A mop bucket's lid carries the wringer and guides the mop. Sizes in mm from the rim's top centre; x right, y back, z up.

- Rim: 212 x 264, sides R450, ends R3000, corners R53, 8 wide, skirt 14 deep. Catches 18 x 5, 1.6 proud, y ±75, undersides z -14.
- Head: 120 x 15, back at y -64 (wash) and 35 (wring); 25 mm pole behind.
- Scraper: 137 x 25 x 3.2, 4.4 pins at y 0, z -32; rests 6° up. Seven ribs below it, 2 wide, 1.6 deep, from y 0 to 14.3, 17.5 apart, the middle one at x 0.
- Rollers: 18 x 4.6, axles 4 x 9.6, at x ±55.3, y 44, z -23.5.
- Cover over the wringer: 6.4 bosses at (±43.75, -10.5), z -22.9 and (±36, 62), z -16.7; 2.9 screws from below.
- Comb: strip 127.6 x 17, foot at y -86, z -46; barb 24 x 5, z -41 to -36; teeth 3.9 thick at the strip, 9.8 apart, 11 at z -32.5 and 12 at z -42.5.
- Wrung water falls in front of y 0, where a ridge 12 wide parts the bucket's wells; its crest is at z -48.
- Loads: 80 N down, 60 N up, 160 N squeeze.
- Opens by hand; 200,000 yearly.

One injection moulding in PP can be plate, spring clip and wringer frame together. The plate is 2.6 mm and the walls below it 2.2 mm.

Four ears wrap the rim with 0.3 mm of play, so their windows hold the 1.6 mm catches by 1.3 mm. Each ear runs 16 mm below the skirt as a finger tab. Keeper ribs inside the rim hold it out against the ears.

Both slots are 129.6 mm wide, with ribs that leave 125 mm for the head and a 35 mm notch for the pole. The forks for the scraper and rollers open upward, so they draw with the mould and are loaded from above. Ribs under the blade set its 6° rest.

The tray under the wringer falls 8° forward to three outlets that end at y -2, so water off the blade leaves in front of the line. Two small outlets behind the slot drain into the wringing well. The comb stands on a full-length ledge, because the mop can land on it. Two posts keep its barb in a window.

The model, in build123d:

```python
"""Lid. z = 0 is at the bucket's foot; the rim's top is at z = HEIGHT."""

from functools import cache
from math import radians, sqrt, tan
from build123d import *

DRAFT, RIB_DRAFT = 1, 0.6
PLAY, SLACK = 0.2, 0.4  # round the moulded pins; above and below the barbs and at the blade's ends
RIB = 1.6
HEIGHT = 370
RIM_W, RIM_L, RIM_BOW, RIM_R = 212, 264, (450, 3000), 53
RIM_TOP = 8
SKIRT_Z = HEIGHT - 14  # lower edge of the rolled rim
BARB_Y = 75
BARB_L = 18
BARB_H = 5
LID_WALL, PLATE, LID_PLAY = 2.2, 2.6, 0.3
LID_Z = HEIGHT + PLATE
LID_ENDS, EAR_Y, WAIST = (-102, 99), 52, 5.5  # the front ears have one groove more
EAR_Z = SKIRT_Z - 16  # each ear runs on below the rim as a finger tab
KEEPER_L, KEEPER_H, KEEPER_PITCH, KEEPER_LEAD = 8, 8, 10, 12  # ribs inside the rim that keep it against each ear
EAR_R, EDGE_R, BASIN_EDGE_R, SLOT_EDGE_R = 5, 2.4, 3, 1
GROOVE_R, GROOVE_DEEP, GROOVE_PITCH, GROOVE_EDGE_R = 2.6, 1.4, 8.5, 1.2
GROOVES = [(89, 64 + GROOVE_PITCH * i) for i in range(4)] + [(86.5, -61 - GROOVE_PITCH * i) for i in range(5)]
RING_W, RING_L, RING_BOW, RING_R = 184, 195, (500, 700), 45
MOUTH = [(74.5, 78), (81.5, 104)]  # inner edge of an ear
BASIN_W, BASIN_L, BASIN_Y, BASIN_BOW, BASIN_R, BASIN_DRAFT = 162, 171, -2, (500, 700), 28.5, 2
DECK_Y, DECK_Z, DECK_R = 80, HEIGHT - 6, 630  # the deck falls in an arc from its top at the back
SLOT_W, STEP_W, NOTCH_W = 129.6, 83, 35
DRY_SLOT = (17.5, 39.2, 43, 72.5)  # y of the front, the back, the step and the end of the pole notch
WASH_SLOT = (-95, -59.8, -58, -28.5)
DRY_GUIDES, WASH_GUIDES, GUIDE_GAP = (49.5, 3.4, [30]), (52.5, 4.2, [-67.5, -76.2]), 125  # x and reach of the rear ribs, y of the end ribs; the last also keep the comb's ends
CHUTE_Z, LIP_Z = 322, 355  # lower edges of the wash chute and of the cover's entry
WASH_ENTRY = (337, (8, 0, 3.4))
TRAY_FRONT = -19
TRAY_R = 11
LEDGE = 1
RAMP = Plane((0, 40, 334)).rotated((8, 0, 0))  # underside of the tray, which drains into the wash well
KEEL_L, KEEL_Z = 150, CHUTE_Z - 6
FEED_Y, FEED_D = DRY_SLOT[0] - 3, 4  # a post on the keel, through which the lid is filled and packed
OUTLETS = [(0, -9.5, 73, 15), *[(x * side, *rest) for x, *rest in ((59, -9.5, 16, 15), (33, 50, 20, 8)) for side in (-1, 1)]]  # x, y and size; the front three lay the tray's low end open to a brush from below
TOWER_D = 11
BOSS_H = 8.2
SCREW_D = 2.9
BLADE_Y = 0
BLADE_Z = 338
BLADE_REST = 6
BLADE_L, BLADE_W, BLADE_T, PIN_D = 137, 25, 3.2, 4.4
BLADE_ROOM, WING_Y = BLADE_L + 2 * SLACK, (BLADE_Y + 7, BLADE_Y + BLADE_W + 0.5)  # the blade's ends run in recesses of the chute
RIB_PITCH = 17.5
CRADLE_X = [k * RIB_PITCH for k in (-2.5, -0.5, 0.5, 2.5)]  # ribs that back the scraper's spine
SCREWS = [(x * side, y) for x, y in ((CRADLE_X[-1], -10.5), (36, 62)) for side in (-1, 1)]
ROLLER_X, ROLLER_Y, ROLLER_Z, ROLLER_D, ROLLER_W = 55.3, 44, 346.5, 18, 4.6
AXLE_D, CHEEK = 4, 2.2
CHEEK_X = ROLLER_W / 2 + 0.3 + CHEEK / 2
TOOTH_PITCH = 9.8
COMB_Z = (CHUTE_Z + 2, 341)
COMB_T = 1.8
HOOK_W = 24
HOOK_Z = (329, 334)
POST_X, POST_W, POST_REACH = 2 * TOOTH_PITCH, 4, 4.5  # the posts stand under the upper teeth


def slope(angle):
    return tan(radians(angle))


def drafted(sketch, z0, z1, angle):
    """The sketch at z0, drawn up or down to z1; it narrows on the way by the angle."""
    way, solids = Vector(0, 0, z1 - z0), []
    for face in sketch.faces():
        prism = Solid.extrude(Pos(0, 0, z0) * face, way)
        sides = [f for f in prism.faces() if abs(f.normal_at().Z) < 0.01]
        solids.append(prism.draft(sides, Plane((0, 0, z0), z_dir=way), angle))
    return Part(solids)


def pad(x, y, width, length, radius=0):
    """A rectangle about x, y."""
    with BuildSketch() as sketch:
        with Locations((x, y)):
            RectangleRounded(width, length, radius) if radius else Rectangle(width, length)
    return sketch.sketch


def band(y0, y1, width=300, radius=0):
    return pad(0, (y0 + y1) / 2, width, abs(y1 - y0), radius)


def disc(x, y, diameter):
    return Pos(x, y) * Face(Wire.make_circle(diameter / 2))


@cache
def barrel(width, length, bow, radius, inset):
    """A rounded rectangle whose sides and ends bow outward; bow: their radii."""
    with BuildSketch() as sketch:
        Rectangle(width + 20, length + 20)
        for turn, size, r in ((0, width, bow[0]), (90, length, bow[1]), (180, width, bow[0]), (270, length, bow[1])):
            with Locations(Rot(0, 0, turn) * Pos(r - size / 2, 0)):
                Circle(r - inset, mode=Mode.INTERSECT)
        fillet(sketch.vertices(), radius - inset)
    return sketch.sketch


def rim(inset):
    return barrel(RIM_W, RIM_L, RIM_BOW, RIM_R, inset)


def skirt(inset, z0, z1):
    """The rim's outline, inset, with the skirt's draft."""
    return drafted(rim(inset + (z0 - SKIRT_Z) * slope(DRAFT)), z0, z1, DRAFT)


def deck_z(y):
    return DECK_Z - DECK_R + sqrt(DECK_R**2 - (y - DECK_Y) ** 2)


def under_deck(depth):
    """All that lies deeper than this under the deck."""
    with BuildPart() as under:
        with BuildSketch(Plane.YZ):
            with Locations((DECK_Y, DECK_Z - DECK_R)):
                Circle(DECK_R - depth)
            add(band(300, LID_Z), mode=Mode.INTERSECT)
        extrude(amount=RIM_W / 2, both=True)
    return under.part


def basin(inset):
    return Pos(0, BASIN_Y) * barrel(BASIN_W, BASIN_L, BASIN_BOW, BASIN_R, inset)


def ring(inset):
    return Pos(0, BASIN_Y) * barrel(RING_W, RING_L, RING_BOW, RING_R, inset)


def basin_inset(z):
    return (LID_Z - z) * slope(BASIN_DRAFT)


def tray(inset, angle=BASIN_DRAFT):
    """The room under the cover."""
    front = TRAY_FRONT + inset - basin_inset(deck_z(TRAY_FRONT))
    with BuildSketch() as plan:
        add(basin(LEDGE + inset))
        add(band(front, BASIN_L), mode=Mode.INTERSECT)
        fillet(plan.vertices().group_by(Axis.Y)[0], TRAY_R - inset)
    return drafted(plan.sketch, LID_Z, CHUTE_Z, angle)


def t_slot(front, back, step, notch, grow=0):
    """A slot for the mop's head, with a notch for its pole."""
    with BuildSketch() as slot:
        add(band(front - grow, back + grow, SLOT_W + 2 * grow, 2 + grow))
        add(band(back - 1, step + grow, STEP_W + 2 * grow))
        add(band(back - 10, notch + grow, NOTCH_W + 2 * grow, 5 + grow))
        fillet([v for v in slot.vertices() if abs(v.Y - step - grow) < 0.01 and abs(v.X) < STEP_W / 2 - 1], 4.5 - grow)
    return slot.sketch


def entry(slot, z, flare, grow):
    """The sloping way into a slot, from z up to just above the deck; flare: at its ends, front and back."""
    front, back = slot[0] - grow, slot[1] + grow
    y = (front + back) / 2
    above = Plane((0, y, deck_z(y) + 1), x_dir=(1, 0, 0), z_dir=(0, y - DECK_Y, DECK_R))
    with BuildPart() as funnel:
        with BuildSketch(Plane.XY.offset(z - 0.4 * grow)):
            add(band(front + 0.2, back - 0.2, SLOT_W + 2 * grow - 0.4, 2 + grow))
        with BuildSketch(above):
            add(band(front - flare[1] - y, back + flare[2] - y, SLOT_W + 2 * (grow + flare[0]), 5 + grow))
        loft(ruled=True)
    return funnel.part


def sunk(grow, floor):
    """The basin with the tray and the wash chute, grown into their walls; floor: the tray's, above the ramp's underside."""
    top = deck_z(WASH_SLOT[3]) + 2
    with BuildPart() as solid_deck:
        add(under_deck(grow))
        add(drafted(t_slot(*WASH_SLOT, grow + 0.1), top, CHUTE_Z - 1, DRAFT), mode=Mode.SUBTRACT)
        add(entry(WASH_SLOT, *WASH_ENTRY, grow), mode=Mode.SUBTRACT)
        add(tray(-grow).split(RAMP.offset(floor), Keep.TOP), mode=Mode.SUBTRACT)
    return drafted(basin(-grow), LID_Z, CHUTE_Z, BASIN_DRAFT) - solid_deck.part


def guide(z0, z1, reach):
    """A guide rib on a wall at y = 0, standing out toward -y, with a lead-in at its top."""
    rib = drafted(band(-reach, 1.5, 1.8), z0, z1, RIB_DRAFT)
    return rib.split(Plane((0, 0.5, z1), z_dir=(0, -2, 1)), Keep.BOTTOM)


def guides(slot, x, reach, ends, z0, z1):
    """Two ribs behind the mop's head, and ribs at each of its edges."""
    with BuildPart() as ribs:
        with Locations((-x, slot[1]), (x, slot[1])):
            add(guide(z0, z1, reach))
        with Locations(*[Location((side * SLOT_W / 2, y), -90 * side) for side in (-1, 1) for y in ends]):
            add(guide(z0, z1, (SLOT_W - GUIDE_GAP) / 2))
    return ribs.part


def fork(y, z, diameter, length):
    """The cut that makes a fork, open upward, for a pin along x."""
    with BuildPart() as cut:
        with BuildSketch(Plane.YZ):
            with Locations((y, z)):
                Circle(diameter / 2 + PLAY)
                Trapezoid(diameter + 2 * PLAY + 28 * slope(DRAFT), 14, 90 - DRAFT, rotation=180, align=(Align.CENTER, Align.MAX))
        extrude(amount=length / 2, both=True)
    return cut.part


def blade_face(angle, side):
    """The scraper's upper (1) or lower (-1) face when it is tilted by the angle."""
    return Plane((0, BLADE_Y, BLADE_Z)).rotated((angle, 0, 0)).offset(side * BLADE_T / 2)


def tower_z(y):
    return deck_z(y) - LID_WALL - BOSS_H


def towers(inset):
    """Cored screw towers on the tray."""
    return Part([s for x, y in SCREWS for s in drafted(disc(x, y, TOWER_D - 2 * inset), tower_z(y) - inset, CHUTE_Z, -DRAFT).solids()])


def wringer_frame():
    """The dry chute with its guide ribs."""
    base, back = RAMP.origin.Z - 9, BLADE_Y - 7
    with BuildPart() as frame:
        add(drafted(band(DRY_SLOT[0] - LID_WALL, DRY_SLOT[0], BLADE_ROOM + 2), base, BLADE_Z + 3, RIB_DRAFT))
        for x in CRADLE_X:
            add(drafted(Pos(x, 0) * band(TRAY_FRONT - 0.5, DRY_SLOT[0] - 1, RIB + 0.3), base, BLADE_Z + 3, RIB_DRAFT))
        with BuildPart(mode=Mode.SUBTRACT):
            with Locations(blade_face(BLADE_REST, -1)):
                Box(RIM_W, BLADE_W, 10, align=(Align.CENTER, Align.MIN, Align.MIN))
        with BuildSketch(mode=Mode.PRIVATE) as walls:
            for grow, mode in ((LID_WALL + 0.3, Mode.ADD), (0, Mode.SUBTRACT)):
                add(t_slot(back - 10, *DRY_SLOT[1:], grow), mode=mode)
                add(band(WING_Y[0] - grow, WING_Y[1] + grow, BLADE_ROOM + 2 * grow), mode=mode)
            add(band(back, BASIN_L), mode=Mode.INTERSECT)
        add(drafted(walls.sketch, base, LIP_Z - 0.3, RIB_DRAFT))
        add(drafted(band(back - 1, WING_Y[0] + 2), BLADE_Z + 6, LIP_Z, -DRAFT), mode=Mode.SUBTRACT)
        add(fork(BLADE_Y, BLADE_Z, PIN_D, SLOT_W + 10), mode=Mode.SUBTRACT)
        for x in (-ROLLER_X, ROLLER_X):
            for cheek in (x - CHEEK_X, x + CHEEK_X):
                add(drafted(Pos(cheek, 0) * band(ROLLER_Y - 3.5, BASIN_L, CHEEK + 0.2), RAMP.origin.Z - 1, ROLLER_Z + 4, RIB_DRAFT) & tray(-LID_WALL / 2))
        add(fork(ROLLER_Y, ROLLER_Z, AXLE_D, 2 * (ROLLER_X + CHEEK_X + CHEEK)) - drafted(band(0, BASIN_L, STEP_W + 10), base, LID_Z, 0), mode=Mode.SUBTRACT)
        add(guides(DRY_SLOT, *DRY_GUIDES, base, LIP_Z - 1))
        split(bisect_by=RAMP)
    return frame.part


def lid_plan():
    """The lid from above: a bridge with an ear at each corner."""
    outside = -LID_PLAY - PLATE - (SKIRT_Z - EAR_Z) * slope(DRAFT)
    with BuildSketch(mode=Mode.PRIVATE) as mouths:
        for side in (-1, 1):
            Polygon(*[(side * x, side * y) for x, y in MOUTH + [(-x, y) for x, y in MOUTH[::-1]]], align=None)
        add(ring(0), mode=Mode.SUBTRACT)
    with BuildSketch() as plan:
        add(rim(outside))
        add(band(-EAR_Y, EAR_Y), mode=Mode.SUBTRACT)
        add(rim(WAIST))
        add(band(*LID_ENDS), mode=Mode.INTERSECT)
        add(mouths.sketch, mode=Mode.SUBTRACT)
        for y in LID_ENDS:
            fillet([v for v in plan.vertices() if abs(v.Y - y) < 0.01], EAR_R)
        fillet([v for v in plan.vertices() if abs(abs(v.Y) - EAR_Y) < 0.01], 3.5)
        fillet([v for v in plan.vertices() if MOUTH[0][0] < abs(v.X) < MOUTH[0][0] + 3], EAR_R)
    return plan.sketch


def groove(x, y):
    """A grip groove over an ear's top and down its side."""
    lift = GROOVE_R - GROOVE_DEEP
    edge = (rim(-LID_PLAY - PLATE) & band(y - 0.01, y + 0.01)).bounding_box().max.X + lift
    top, foot = LID_Z + lift, EAR_Z - 1
    with BuildPart() as cut:
        with BuildLine() as path:
            FilletPolyline((x, y, top + 4), (x, y, top), (edge - (top - SKIRT_Z) * slope(DRAFT), y, top), (edge + (SKIRT_Z - foot) * slope(DRAFT), y, foot), radius=GROOVE_R + 0.4)
        with BuildSketch(Plane((x, y, top + 4))):
            Circle(GROOVE_R)
        sweep(path=path.line)
    return cut.part


def windows():
    """Openings in the ears for the bucket's barbs."""
    with BuildPart() as cut:
        with BuildSketch(Plane.YZ):
            with Locations((-BARB_Y, SKIRT_Z + BARB_H / 2), (BARB_Y, SKIRT_Z + BARB_H / 2)):
                Rectangle(BARB_L + 2, BARB_H + 2 * SLACK)
        extrude(amount=RIM_L, both=True)
    return cut.part - skirt(-LID_PLAY, EAR_Z - 1, HEIGHT)


def comb_back(inset):
    return drafted(basin(inset), LID_Z, CHUTE_Z - 10, BASIN_DRAFT)


def comb_window():
    """The opening in the wash chute's front wall for the comb's barb."""
    with BuildPart() as cut:
        with BuildSketch(Plane.XZ):
            add(band(HOOK_Z[0] - SLACK, HOOK_Z[1] + SLACK, HOOK_W + 2))
        extrude(amount=RIM_L)
        add(comb_back(0), mode=Mode.SUBTRACT)
    return cut.part


def comb_front():
    """How far the comb's toothed face stands inside the basin's outline."""
    return basin_inset(COMB_Z[0]) + 0.1 + COMB_T


@cache
def make_lid():
    with BuildPart() as lid:
        # Plate and ears
        add(drafted(lid_plan(), EAR_Z, LID_Z, DRAFT))
        fillet(lid.edges().group_by(Axis.Z)[-1], EDGE_R)
        grooves = Part([groove(*at).solid() for at in GROOVES])
        add([grooves, grooves.mirror(Plane.YZ)], mode=Mode.SUBTRACT)
        fillet([e for e in lid.edges(Select.NEW) if e.center().Z > EAR_Z + 0.1], GROOVE_EDGE_R)
        add(skirt(-LID_PLAY, EAR_Z - 1, HEIGHT), mode=Mode.SUBTRACT)
        add(windows(), mode=Mode.SUBTRACT)
        # Keepers with a lead-in, which bring the rim to each ear however the two mouldings shrink
        with BuildSketch(mode=Mode.PRIVATE) as keepers:
            with Locations((0, -BARB_Y), (0, BARB_Y)):
                with GridLocations(1, KEEPER_PITCH, 1, 2):
                    Rectangle(RIM_W, RIB)
            add(rim(RIM_TOP + KEEPER_L), mode=Mode.SUBTRACT)
        add(drafted(keepers.sketch, HEIGHT, HEIGHT - KEEPER_H, RIB_DRAFT) & drafted(rim(RIM_TOP), HEIGHT, HEIGHT - KEEPER_H, KEEPER_LEAD))
        # A stiffening rib under each end of the ring
        with BuildSketch(mode=Mode.PRIVATE) as ribs:
            add(ring(0.8))
            add(ring(2.6), mode=Mode.SUBTRACT)
            Rectangle(SLOT_W, RIM_L, mode=Mode.INTERSECT)
        add(drafted(ribs.sketch, HEIGHT + 0.5, HEIGHT - 6, DRAFT))
        # Basin, tray and wash chute
        add(sunk(LID_WALL, 0))
        add(sunk(0, LID_WALL), mode=Mode.SUBTRACT)
        fillet(lid.faces().filter_by(Plane.XY).sort_by(Axis.Z)[-1].inner_wires()[0].edges(), BASIN_EDGE_R)
        deck = max((f for f in lid.faces().filter_by(GeomType.CYLINDER) if f.normal_at().Z > 0.9), key=lambda f: f.area)
        fillet([e for e in deck.edges() if e.center().Y < TRAY_FRONT - 5 and abs(e.center().X) < SLOT_W / 2], SLOT_EDGE_R)
        add(guides(WASH_SLOT, *WASH_GUIDES, CHUTE_Z, WASH_ENTRY[0]))
        # The comb's window, a ledge that carries its lower edge from one guide rib to the other, and two posts
        add(comb_window(), mode=Mode.SUBTRACT)
        with BuildSketch(mode=Mode.PRIVATE) as ledge:
            add(band(-BASIN_L, WASH_GUIDES[2][-1], SLOT_W))
            add(basin(basin_inset(CHUTE_Z) - 0.5), mode=Mode.INTERSECT)
            add(basin(comb_front()) & band(-BASIN_L, BASIN_Y, GUIDE_GAP), mode=Mode.SUBTRACT)
        add(drafted(ledge.sketch, CHUTE_Z, COMB_Z[0], RIB_DRAFT))
        with BuildSketch(mode=Mode.PRIVATE) as floors:
            with GridLocations(2 * POST_X, 1, 2, 1):
                add(band(-BASIN_L, BASIN_Y, POST_W))
            add(basin(basin_inset(CHUTE_Z) - 0.5), mode=Mode.INTERSECT)
            add(band(-BASIN_L, floors.sketch.bounding_box().min.Y + POST_REACH + 0.5), mode=Mode.INTERSECT)
        add(drafted(floors.sketch, CHUTE_Z, COMB_Z[0], RIB_DRAFT))
        add(drafted(floors.sketch & basin(comb_front() + PLAY), CHUTE_Z, HOOK_Z[1], RIB_DRAFT))
        # Wringer frame
        add(drafted(t_slot(*DRY_SLOT, 1), CHUTE_Z, ROLLER_Z, 0), mode=Mode.SUBTRACT)
        for outlet in OUTLETS:
            add(drafted(pad(*outlet, 3), BLADE_Z + 2, CHUTE_Z, DRAFT), mode=Mode.SUBTRACT)
        add(wringer_frame())
        for x in (-ROLLER_X, ROLLER_X):
            add(drafted(pad(x, ROLLER_Y, ROLLER_W + 0.6, ROLLER_D + 4), RAMP.origin.Z - 1, LIP_Z, -RIB_DRAFT), mode=Mode.SUBTRACT)
        keel = pad(0, DRY_SLOT[0] - 1.5, KEEL_L, LID_WALL + 0.2) + disc(0, FEED_Y, FEED_D)
        add(drafted(keel, RAMP.origin.Z, KEEL_Z, RIB_DRAFT).split(RAMP.offset(1), Keep.BOTTOM))
        add(towers(0).split(RAMP.offset(1), Keep.TOP))
        add(towers(LID_WALL), mode=Mode.SUBTRACT)
        with Locations(*[(x, y, tower_z(y)) for x, y in SCREWS]):
            Cylinder(SCREW_D / 2 + PLAY, 3 * LID_WALL, mode=Mode.SUBTRACT)
    return lid.part


result = make_lid()
```
